- Carries torque from a gearbox down to a face gear inside a swivelling wheel carrier, on a robot floor cleaner.
- 100,000 a year; up to 83 rpm; 172 mN m for 2 s at motor stall.
- Heights from the face gear's lower end, upward:
  - 0 to 3.6: face gear, plastic, 2.92 mm bore, pressed on from above
  - 3.7 to 6.5: carrier's bearing, 3.15 mm bore, then a wider passage up to 15.1
  - 15.2 to 19.7: spur gear, plastic, 1.92 mm bore, pressed on from above
  - 20.5 to 25.2: upper bearing, 2.15 mm bore, closed at the top
- Both gears must stop at their exact heights when pressed on. The spur gear goes on last, with the shaft backed from below.
- A 3 mm axle crosses underneath, its top at −1.3. From 3.9 mm off the shaft's axis a collar on it rises to −0.5.
- Greased, indoor air, some damp.

Two bore sizes suggest a stepped shaft: 3 mm up to 15.2, then 2 mm to a chamfered tip at 24.7. The step is the spur gear's stop. At the foot a head, 4.6 mm across and 0.9 thick, stops the face gear and gives the anvil something to push on. It stays 0.4 mm above the axle and well inside the collar.

The weakest section is the 2 mm end just above the step: 16 × 172 / (π × 2³) = 110 MPa in shear, which work-hardened mild steel carries for the short stall.

A head, a step and a chamfer are what cold heading makes without waste, so turning from 4.6 mm bar has no case at this volume. Zinc plating keeps off rust. The two press seats are knurled and drawn here as plain diameters. The tip engages the upper bearing over 4.2 mm and stops 0.5 mm short of its end.

The part in build123d (millimetres):

```python
"""Turret shaft."""

import math
from build123d import *

THIN = 1.4  # inner mouldings
LEAD_IN = 0.3
FACE_W = 3
SHAFT_D = 2
STEM_D, HEAD_D, HEAD_H = 3, 4.6, 0.9  # turret shaft and axle: each pressed piece stops on a head, collar or shoulder
GEAR_Z = 27.4
TURRET_WEB_Z = GEAR_Z + FACE_W - THIN  # underside of the spur gear's web, from the floor; it stops on the shaft's step
TURRET_SHAFT_Z = 13.8
TURRET_SHAFT_TOP = 38.5


def turned(*corners, mode=Mode.ADD):
    """Revolves a section of (radius, height) corners about z."""
    with BuildSketch(Plane.XZ) as section:
        Polygon(*corners, align=None)
    return revolve(section.sketch, Axis.Z, mode=mode)


def stepped_end(shoulder, end):
    """The corners from the stem's shoulder to the tip of a 2 mm end."""
    r, way = SHAFT_D / 2, math.copysign(1, end - shoulder)
    return [(STEM_D / 2, shoulder), (r, shoulder), (r, end - way * LEAD_IN), (r - LEAD_IN, end), (0, end)]


def head_under(z):
    """The outer corners of a head or collar whose bearing face is at z."""
    return [(HEAD_D / 2 - 0.2, z - HEAD_H), (HEAD_D / 2, z - HEAD_H + 0.2), (HEAD_D / 2, z), (STEM_D / 2, z)]


TURRET_SHAFT_SECTION = [(0, -HEAD_H), *head_under(0), *stepped_end(TURRET_WEB_Z - TURRET_SHAFT_Z, TURRET_SHAFT_TOP - TURRET_SHAFT_Z)]

with BuildPart() as shaft:
    turned(*TURRET_SHAFT_SECTION)

result = shaft.part
```
